Closes the centre of a robot wheel and carries the magnet that its travel sensor reads. z runs outward along the axis; 10,000 a year.
- Seat in the turning cover: floor at z 30 in a well of 31 mm radius, bore 35 mm down to a shoulder at z 26.2, three M2.5 threads on a 54 mm circle. An O-ring 32 x 1.5 seals in the bore.
- Magnet: disc 6 x 2.5 mm, on the axis, with its face at z 37.
- Fixed sensor board: 26 mm across, top at z 33.8, with screw heads to 35.8 within 8.2 mm of the axis.
- Nothing may stand beyond z 55.
- It is the wheel's outermost point: it is seen, knocked and hosed, and taken off to change the sensor.
- The magnet's field must reach the sensor undisturbed.

Steel would draw the magnet's field aside, so the cap is aluminium. It is turned from 6061, which needs no die and anodises to an even black on the face that is seen.

The spigot fits the 35 mm bore with 0.08 mm of play and centres the magnet over the sensor. Its O-ring groove is 32.6 mm in diameter, which squeezes the 1.5 mm cord by 20 %. Inside, a 29 mm bore clears the 26 mm board, and the ceiling at z 37 clears the screw heads by 1.2 mm. A pocket in the ceiling, 6.1 mm wide and 2.5 mm deep, takes the magnet flush.

Outside, a button stands in a 3 mm dish. It keeps 2.5 mm of metal over the magnet, and the dish leaves 2 mm over the board. The top is at z 42, with a 3 mm rounded edge for knocks. The 2 mm flange has shallow spot faces for three screws.

The model, in build123d:

```python
"""Cap."""

from build123d import *

FLOOR_Z = 30
CAP_FLANGE_R = 30
CAP_FLANGE_Z = 32
CAP_R = 23
CAP_Z = 42
CAP_EDGE_R = 3
CAP_ROOT_R = 0.8
DISH_R = 13.5
DISH_DEPTH = 3
DISH_BLEND_R = 2
BUTTON_R = 6.8
BUTTON_EDGE_R = 1.5
CAP_SCREWS = 3
CAP_SCREW_R = 27
CAP_HOLE_D = 2.9
SPOT_FACE = (5.2, 0.3)  # diameter, depth
CAP_BORE_D = 29
CAP_CEILING_Z = 37
CAP_SEAT_R = 17.5
SPIGOT_PLAY = 0.08
CAP_GROOVE = (27.2, 2)  # from z, width
CAP_GROOVE_D = 32.6
SPIGOT_Z = 26.4
SENSOR_MAGNET = (6, 2.5)
MAGNET_POCKET_D = 6.1


def contour(corners, plane=Plane.XZ):
    """A face through corners (x, y), or (x, y, radius) where one is rounded."""
    with BuildSketch(plane) as face:
        Polygon(*[corner[:2] for corner in corners], align=None)
        for x, y, *radius in corners:
            if radius:
                fillet(face.vertices().sort_by_distance((x, y, 0))[0], radius[0])
    return face.sketch


SPIGOT_R = CAP_SEAT_R - SPIGOT_PLAY / 2
CAP_SPIGOT = [(SPIGOT_R - 0.3, SPIGOT_Z), (SPIGOT_R, SPIGOT_Z + 0.5), (SPIGOT_R, FLOOR_Z), (CAP_FLANGE_R - 0.3, FLOOR_Z), (CAP_FLANGE_R, FLOOR_Z + 0.3)]
CAP_OUTSIDE = [(CAP_FLANGE_R, CAP_FLANGE_Z - 0.3), (CAP_FLANGE_R - 0.3, CAP_FLANGE_Z), (CAP_R, CAP_FLANGE_Z, CAP_ROOT_R), (CAP_R, CAP_Z, CAP_EDGE_R)]
DISH_Z = CAP_Z - DISH_DEPTH
CAP_DISH = [(DISH_R, CAP_Z, DISH_BLEND_R), (DISH_R - DISH_DEPTH, DISH_Z, DISH_BLEND_R), (BUTTON_R, DISH_Z), (BUTTON_R, CAP_Z, BUTTON_EDGE_R)]

with BuildPart() as cap:
    revolve(contour([(0, CAP_CEILING_Z), (CAP_BORE_D / 2, CAP_CEILING_Z), (CAP_BORE_D / 2, SPIGOT_Z), *CAP_SPIGOT, *CAP_OUTSIDE, *CAP_DISH, (0, CAP_Z)]), Axis.Z)
    with BuildSketch(Plane.XY.offset(CAP_GROOVE[0])):
        Circle(CAP_R)
        Circle(CAP_GROOVE_D / 2, mode=Mode.SUBTRACT)
    extrude(amount=CAP_GROOVE[1], mode=Mode.SUBTRACT)
    with BuildSketch(Plane.XY.offset(CAP_CEILING_Z)):
        Circle(MAGNET_POCKET_D / 2)
    extrude(amount=SENSOR_MAGNET[1], mode=Mode.SUBTRACT)
    with Locations((0, 0, CAP_FLANGE_Z)), PolarLocations(CAP_SCREW_R, CAP_SCREWS):
        CounterBoreHole(CAP_HOLE_D / 2, SPOT_FACE[0] / 2, SPOT_FACE[1])

result = cap.part
```
